This hollow shaft carries a robot's overhung arm and rolls it ±180°, with four lines of up to 6 mm passing through its middle, guided at each mouth by a plastic bush with a 1.5 mm wall. From the arm plate's face, which has a 36 mm centring bore and six M6 threads on a 58 mm circle, two 40 × 68 × 15 bearings lie at 41.5 to 56.5 and 119.5 to 134.5 mm, with a 30 mm wide pulley of 40 mm bore centred at 87 mm, its keyway 6 mm wide and 2.6 mm deep, loose spacers between, and an M40 × 1.5 lock nut behind. It transmits 40 N m, and in a rare crash sees about 1,500 N m of bending at the first bearing; 300 are needed a year, for oily air.

The crash sets the section. With a 40 mm journal and a 25 mm bore the modulus is 5,320 mm³, so 1,500 N m gives 282 MPa, just under the roughly 305 MPa yield of C45. A 30 mm bore would give 349 and bend. The bushes' 22 mm bore still passes the bundle of lines, about 14.5 mm across.

I turn it from bar in one piece: a 72 × 12 mm flange with a 3 mm pilot, then a 47 mm neck whose end is the first bearing's shoulder. The journal is ground to 39.99 mm, so rings, spacers and pulley slide on and the lock nut clamps the stack. It meets the shoulder in a 0.6 mm radius, since a wheel can't grind a sharp corner and the crash stress would peak there. The radius clears the bearing ring's 1 mm one. It still more than doubles the stress in its own skin, which ductile C45 bears in a rare crash by yielding locally.

A standard key for 40 mm would cut deep into the 7.5 mm wall. I use a 6 mm key in a 3.5 mm deep, 20 mm long keyway, which leaves 4 mm. It carries 2,000 N at 57 MPa. The other surfaces are blackened.

The part in CadQuery (millimetres):

```python
"""Spindle."""

import cadquery as cq

LEAD = 0.5  # lead-in chamfer of bores and shaft ends
CLEARANCE = {3: 3.4, 4: 4.5, 5: 5.5, 6: 6.6, 8: 9, 12: 13.5}
BEARINGS = {6002: (15, 32, 9), 6004: (20, 42, 12), 6008: (40, 68, 15), 6302: (15, 42, 13), 6901: (12, 24, 6), 6903: (17, 30, 7), 7204: (20, 47, 14)}  # bore, outside, width
GROUND = 0.01  # a ground journal lies this much over a bore that is pressed on, or under one that slides on and is clamped
KEYS = {12: (4, 1.5), 14: (5, 2), 15: (5, 2), 16: (5, 2), 17: (5, 2), 19: (6, 2.5), 22: (6, 2.5), 40: (6, 2.5)}
PILOT_L = 3
HEAD_L = 83
PLATE_T = 19
TAIL_X = -9
MOTOR_RISE = -4.5
TURNOVER_BELT_X = -37.5
SPINDLE_BORE = 25
SPINDLE_FLANGE = 72
SPINDLE_PCD = 58
SPINDLE_PILOT = 36
SHOULDER_R = 0.6  # where the journal meets the first bearing's shoulder; the ring's own corner has 1
ARM_X = -123
CRADLE_X = (-194.5, -20.5)
ROLL_FACE = CRADLE_X[1] + PLATE_T


def keyway(shaft, z, length):
    """A round-ended keyway on the +x side of a shaft along z."""
    wide, proud = KEYS[shaft]
    side = cq.Plane(origin=(shaft / 2, 0, z), xDir=(0, 0, 1), normal=(1, 0, 0))
    return cq.Workplane(side).slot2D(length, wide).extrude(-(wide - proud))


def on_spindle(x):
    """Distance from the arm plate's face, where z is 0, to a place given by its x in the robot's head, which holds the bearings."""
    return x - ARM_X - ROLL_FACE


SPINDLE_KEY_TURN = 90 - MOTOR_RISE  # the key lies square to the belt's run
SPINDLE_THREAD = (on_spindle(TAIL_X + PLATE_T) + 2, on_spindle(TAIL_X + PLATE_T) + 12)  # M40 x 1.5

crest, flange, (start, end) = BEARINGS[6008][0] / 2, SPINDLE_FLANGE / 2, SPINDLE_THREAD
journal = crest - GROUND / 2
shoulder = on_spindle(-HEAD_L)

# flange, bearing shoulder and journal
spindle = (
    cq.Workplane("XY")
    .circle(flange).extrude(12)
    .edges("%CIRCLE").chamfer(LEAD)
    .faces(">Z").workplane().circle(23.5).extrude(shoulder - 12)
    .faces(">Z").edges().chamfer(LEAD)
    .faces(">Z").workplane().circle(journal).extrude(start - 3 - shoulder)
    .edges(cq.selectors.RadiusNthSelector(0)).edges("<Z").fillet(SHOULDER_R)
)

# thread with its relief
spindle = (
    spindle
    .faces(">Z").workplane().circle(crest - 1.1).extrude(3)
    .faces(">Z").workplane().circle(crest).extrude(end - start)
    .faces(">Z").edges().chamfer(1.2)
)

# pilot and bore
spindle = (
    spindle
    .faces("<Z").workplane().circle(SPINDLE_PILOT / 2 - 0.02).extrude(PILOT_L)
    .faces("<Z").edges().chamfer(LEAD)
    .faces("<Z").workplane().hole(SPINDLE_BORE)
    .faces("<Z or >Z").edges(cq.selectors.RadiusNthSelector(0)).chamfer(LEAD)
)

# bolt circle
bolts = (
    cq.Workplane("XY")
    .polarArray(SPINDLE_PCD / 2, -SPINDLE_KEY_TURN, 360, 6)
    .circle(CLEARANCE[6] / 2).extrude(12)
)

result = spindle.cut(bolts).cut(keyway(40, on_spindle(TURNOVER_BELT_X), 20))
```
